Design the bracket that holds a milling spindle on a robot's tool flange. The datum is the flange's face on its axis, forward positive.

The flange is ISO 9409-1-125-6-M10: 160 mm rim, 80 mm recess, six M10 on a 125 circle and a 10 mm pin. A trim ring, 160 mm inside and 18 wide, is pressed on just ahead of it.

The spindle is 150 mm round, with a 208 mm collar up to 25 mm behind its nose and a 164 mm square housing from 205 mm on, and weighs 58 kg. Its axis stands at 50° to the flange's, pointing forward and down, with the nose centre 283 ahead and 13 below. It may be gripped from 25 to 100 mm behind the nose. A separate cap closes the other half, with four M12 screws 102 mm to each side of the axis, 44 and 81 behind the nose.

Power, water and air come through a 60 mm hole in the flange and must reach the spindle's back on both sides. The cut pushes with up to 520 N, on a cutter that stands 47 mm out of the nose. 100 a year.

Weight at the tool costs payload, so the bracket is aluminium. Its oblique neck and inner ways suit a sand casting, parted in the middle plane, with the flange milled on an angle plate.

Loads are small: 520 N at the cutter, some 320 mm from the flange's centre, and 58 kg about 215 mm from it make some 290 Nm. The neck is therefore sized for stiffness, 142 × 154 mm round a 62 mm bore for the lines. Where it meets the spindle, a way 40 mm high splits to both sides and lets the lines pass.

The half-round seat is bored to 150 mm for 72 mm behind the nose face. Further back the bracket clears the spindle by 3 mm, so only the bored seat sets its direction.

Six M10 screws sit in deep wells, with 75 mm of metal under their heads. Such long screws keep their tension when the aluminium settles. A pilot in the recess and the pin locate the bracket.

The wells of the four screws above and below the middle also govern the neck's height. At 136 mm they would leave only 1.5 mm of wall, too little for a sand casting; 142 mm leaves some 4 mm.

CAD program (CadQuery, mm):

```python
"""Spindle bracket. The origin is the centre of the spindle's nose, and z runs back along the spindle.
The wrist centre, from which some levels count, lies on the flange's axis, 250 behind the flange's face."""

import math
import cadquery as cq

FLANGE_X = 250  # from the wrist centre
NOSE, SPINDLE_LEAN = (533, 0, -13), 40  # spindle nose, from the wrist centre
STOCK = 3  # on cast faces that are machined
PLAY = 0.02  # off a spigot's radius
MILLED_TIGHT = 0.045
LEAD = 1  # lead-in chamfers
PITCH = {12: 1.75}
CLEAR = {10: 11}
COUNTERBORE = {10: 18}
A6_RING = (80, 93, 18)
TOOL_FLANGE = 160
TOOL_CIRCLE = 125
TOOL_RECESS = 80
TOOL_PIN = 10
SPINDLE = 75
COLLAR, SADDLE, CLAMP_SLIT = (104, 25, 100), (89, 200), 1
LUG, LUG_SCREWS = (-52, 66, 122), [(y, z) for y in (-102, 102) for z in (44, 81)]
BRACKET_NECK, BRACKET_BORE, BRACKET_GRIP = (71, 77), 31, 75  # the neck's half height leaves some 4 of wall outside the screw wells
BRACKET_FACET, BRACKET_FACET_OUT = [(276, -36), (330, -36), (376, -4), (376, 40), (276, 40)], 79  # a flat on each side of the neck
BRACKET_WAY = [(-160, 16), (-92, 53), (-68, 100), (10, 100)], 105, 145  # half of the way by which the lines pass round the spindle

lean_cos, lean_sin = math.cos(math.radians(SPINDLE_LEAN)), math.sin(math.radians(SPINDLE_LEAN))
WRIST = (-NOSE[0] * lean_cos - NOSE[2] * lean_sin, 0, NOSE[0] * lean_sin - NOSE[2] * lean_cos)
FLANGE_AXIS = (lean_cos, 0, -lean_sin)
NECK_PLANE = cq.Plane(origin=WRIST, xDir=(0, 1, 0), normal=FLANGE_AXIS)  # square to the flange's axis, with levels from the wrist centre
NECK_SIDE = cq.Plane(origin=WRIST, xDir=FLANGE_AXIS, normal=(0, -1, 0))


def inset(points, by):
    """An outline with every side moved inward."""
    flat = [cq.Vector(*p) for p in points]
    normals = [cq.Vector(0, 0, 1).cross(b - a).normalized() for a, b in zip(flat, flat[1:] + flat[:1])]
    shifted = [p + (normals[k - 1] + normals[k]) * (by / (1 + normals[k - 1].dot(normals[k]))) for k, p in enumerate(flat)]
    return [(q.x, q.y) for q in shifted]


def outline(points, radius, level):
    """A sketch through points, with rounded corners."""
    sketch = cq.Sketch().polygon([*points, points[0]]).vertices().fillet(radius)
    return sketch.moved(cq.Location(cq.Vector(0, 0, level)))


def half_section(high, half, n, draft):
    """Points and end tangents of half the neck's outline. n: 2 is an ellipse, 6 nearly square. It leans in from the parting by draft."""
    lean = half * math.tan(math.radians(draft))
    turns = [k * math.pi / 400 for k in range(401)]
    rise = [abs(math.sin(t)) ** (2 / n) if 0 < k < 400 else 0 for k, t in enumerate(turns)]
    fine = [cq.Vector(half * r, (high - lean * r) * math.copysign(abs(math.cos(t)) ** (2 / n), math.cos(t)), 0) for t, r in zip(turns, rise)]
    run = [0]
    for a, b in zip(fine, fine[1:]):
        run.append(run[-1] + (b - a).Length)
    points = [fine[0]]
    for k in range(1, 12):
        s = run[-1] * k / 12
        i = sum(r <= s for r in run) - 1
        points.append(fine[i] + (fine[i + 1] - fine[i]) * ((s - run[i]) / (run[i + 1] - run[i])))
    points.append(fine[-1])
    ways = [cq.Vector(way * half, -lean, 0).normalized() * (run[-1] / 12) for way in (1, -1)]
    return points, ways


x, (radius, z0, z1) = FLANGE_X, COLLAR

collar = (
    cq.Workplane("XZ")
    .polyline([(0, z0), (radius, z0), (radius, z1 - 3), (SADDLE[0], z1), (SADDLE[0], SADDLE[1] - 4), (0, SADDLE[1] + 20)])
    .close()
    .revolve(360, (0, 0), (0, 1))
)
lugs = (
    cq.Workplane("XY", origin=(0, 0, z0))
    .rect(-2 * LUG[0], 2 * LUG[2])
    .extrude(z1 - 1 - z0)
    .edges("|Z")
    .fillet(8)
)

points, ways = half_section(*BRACKET_NECK, 2.7, 1.5)
neck = (
    cq.Workplane(NECK_PLANE)
    .workplane(offset=x + 12)
    .spline(points, tangents=ways, parameters=list(range(13)), scale=False)
    .spline([p * -1 for p in points], tangents=[w * -1 for w in ways], parameters=list(range(13)), scale=False)
    .wire()
    .extrude(218)
)
foot = inset(BRACKET_FACET, -5)
facets = (
    cq.Workplane(NECK_SIDE)
    .placeSketch(
        outline(BRACKET_FACET, 4, -BRACKET_FACET_OUT),
        outline(foot, 9, 16 - BRACKET_FACET_OUT),
        outline(foot, 9, BRACKET_FACET_OUT - 16),
        outline(BRACKET_FACET, 4, BRACKET_FACET_OUT),
    )
    .loft(ruled=True)
)

# flange with its pilot
pilot, rim = TOOL_RECESS / 2 - PLAY, TOOL_FLANGE / 2 + STOCK
flange = (
    cq.Workplane(NECK_SIDE)
    .polyline([(x - 5, 0), (x - 5, pilot - LEAD), (x - 5 + LEAD, pilot), (x, pilot), (x, rim), (x + A6_RING[2], rim), (x + A6_RING[2], 0)])
    .close()
    .revolve(360, (0, 0), (1, 0))
)

# split face and nose face bound the whole piece
bounds = cq.Workplane("XY").box(400, 400, 400, centered=(False, True, False)).translate((-CLAMP_SLIT - 400, 0, z0))
body = collar.union(lugs).union(neck).union(facets).union(flange).intersect(bounds)

# spindle seat
spindle = (
    cq.Workplane("XZ")
    .polyline([(0, z0), (SPINDLE + LEAD, z0), (SPINDLE, z0 + LEAD), (SPINDLE, z1 - 4), (SPINDLE + 3, z1 - 4), (SPINDLE + 3, 240), (0, 240)])
    .close()
    .revolve(360, (0, 0), (0, 1))
)
bore = cq.Workplane(NECK_PLANE).workplane(offset=x - 40).circle(BRACKET_BORE).extrude(NOSE[0] - 20 - (x - 40))
side, low, high = BRACKET_WAY
way = (
    cq.Workplane("XY", origin=(0, 0, low))
    .polyline([*side, *((px, -py) for px, py in side[::-1])])
    .close()
    .extrude(high - low)
)
body = body.cut(spindle).cut(bore).cut(way)

# ring seat
seat, seat_end = TOOL_FLANGE / 2 + MILLED_TIGHT, x + A6_RING[2] + 1
ring = (
    cq.Workplane(NECK_SIDE)
    .polyline([(x, seat - LEAD), (x, TOOL_FLANGE / 2 + 5), (seat_end, TOOL_FLANGE / 2 + 5), (seat_end, seat), (x + LEAD, seat)])
    .close()
    .revolve(360, (0, 0), (1, 0))
)
body = body.cut(ring)

# clamp screws; threads are drawn at their major diameter
core = (12 - PITCH[12]) / 2
depth = 27 + 2 * PITCH[12]
clamp_screw = (
    cq.Workplane("XY")
    .polyline([(0, 0), (0, 6), (-27, 6), (-27, core), (-depth, core), (-depth - 0.6 * core, 0)])
    .close()
    .revolve(360, (0, 0), (1, 0))
)
for y, z in LUG_SCREWS:
    body = body.cut(clamp_screw.translate((-CLAMP_SLIT, y, z)))

# pin hole
at, core = TOOL_CIRCLE / 2, TOOL_PIN / 2 - 0.1
pin_hole = (
    cq.Workplane(NECK_SIDE)
    .polyline([(x, at), (x, at + TOOL_PIN / 2), (x + 12, at + TOOL_PIN / 2), (x + 12, at + core), (x + 13, at + core), (x + 13 + 0.6 * core, at)])
    .close()
    .revolve(360, (0, at), (1, at))
)

# flange screws and their wells
flange_screws = (
    cq.Workplane(NECK_PLANE)
    .workplane(offset=x)
    .polarArray(TOOL_CIRCLE / 2, 0, 360, 6)
    .circle(CLEAR[10] / 2)
    .extrude(BRACKET_GRIP + 1)
)
screw_wells = (
    cq.Workplane(NECK_PLANE)
    .workplane(offset=x + BRACKET_GRIP)
    .polarArray(TOOL_CIRCLE / 2, 0, 360, 6)
    .circle(COUNTERBORE[10] / 2)
    .extrude(NOSE[0] - 10 - (x + BRACKET_GRIP))
)

result = body.cut(pin_hole).cut(flange_screws).cut(screw_wells)
```
